In a pool cleaner, each track's gear motor sits in a dry box and its pinion runs in the water. A shaft has to join them through a bearing and a lip seal. 80,000 a year.

Distances run outward from the motor's mounting face.
- Motor shaft: 6 mm, ending at 21 mm. The last 12 mm have a flat, 5.5 mm across. A boss of 12 mm diameter stands 6 mm high round it.
- Ball bearing 688 (8 × 16 × 5 mm) from 23.5 to 28.5 mm. Only its inner ring may touch the shaft.
- Lip seal for 8 mm from 31 to 38 mm.
- Pinion: a D-shaped socket from 39 to 51 mm, for 8 mm with 7 mm across the flat. An M3 screw in the shaft's end retains it. The pinion has its own bush for the side load.
- Torque: 0.5 N m running, 0.83 N m at the current limit.
- No backlash at the motor's end; the wet end sees chlorine and salt.

Salt water reaches the journal beside the seal, so the shaft is 316 stainless, turned from bar.

It is 44.5 mm long and starts 0.5 mm clear of the motor's boss. A socket of 6.03 mm, 15 mm deep, slips over the motor shaft. An M3 set screw, 8.5 mm from the mouth, lands on the middle of the flat and takes up the play. The socket end is 11.5 mm across, which leaves 2.7 mm of wall for the screw's thread.

That diameter would rub on the bearing's outer parts. So the last 0.5 mm before the shoulder steps down to 10 mm and meets the inner ring only.

From there the shaft is 8 mm, ground for bearing and lip seal. The flat for the pinion starts 0.7 mm beyond the seal, so the lip runs on a full round. Torsion there is about 12 MPa at 0.83 N m, taken on a 7 mm round. The end is tapped M3, 9 mm deep.

CAD program (CadQuery, mm):

```python
"""Drive shaft. Sits on the gear motor's shaft and carries the pinion; its origin is the mouth of its socket, 6.5 mm out from the motor's mounting face.
Sizes named _Y run from the cleaner's centre plane, where that face lies at 89 mm."""

import cadquery as cq

SHANK_Y = 128
SHAFT_D = 8
SHAFT_FLAT = 7
SHAFT_Y = 140
BEARING_Y = 112.5
GM_SHAFT = 6
COUPLING_D, COUPLING_Y, GRUB_Y, SOCKET_DEEP, TAP_DEEP = 11.5, 95.5, 104, 15, 9
ABUTMENT_D = 10
ABUTMENT_L = 0.5

shoulder, end = BEARING_Y - COUPLING_Y, SHAFT_Y - COUPLING_Y
flat_foot = SHANK_Y - COUPLING_Y - 0.3

flat = cq.Workplane("XY", origin=(SHAFT_FLAT - SHAFT_D / 2, 0, flat_foot)).box(10, 10, end - flat_foot, centered=(False, True, False))
grub = cq.Workplane("YZ", origin=(0, 0, GRUB_Y - COUPLING_Y)).circle(1.5).extrude(6)

shaft = (
    cq.Workplane("XZ")
    .polyline([
        (0, 0), (COUPLING_D / 2, 0), (COUPLING_D / 2, shoulder - ABUTMENT_L), (ABUTMENT_D / 2, shoulder - ABUTMENT_L), (ABUTMENT_D / 2, shoulder),
        (SHAFT_D / 2, shoulder), (SHAFT_D / 2, end - 0.7), (SHAFT_D / 2 - 0.7, end), (0, end),
    ])
    .close()
    .revolve(360, (0, 0), (0, 1))
    .faces("<Z").workplane().hole(GM_SHAFT + 0.03, SOCKET_DEEP)
    .faces(">Z").workplane().hole(3, TAP_DEEP)
    .faces(">Z").workplane().hole(2.5, TAP_DEEP + 3)
    .cut(flat)
    .cut(grub)
)

result = shaft
```
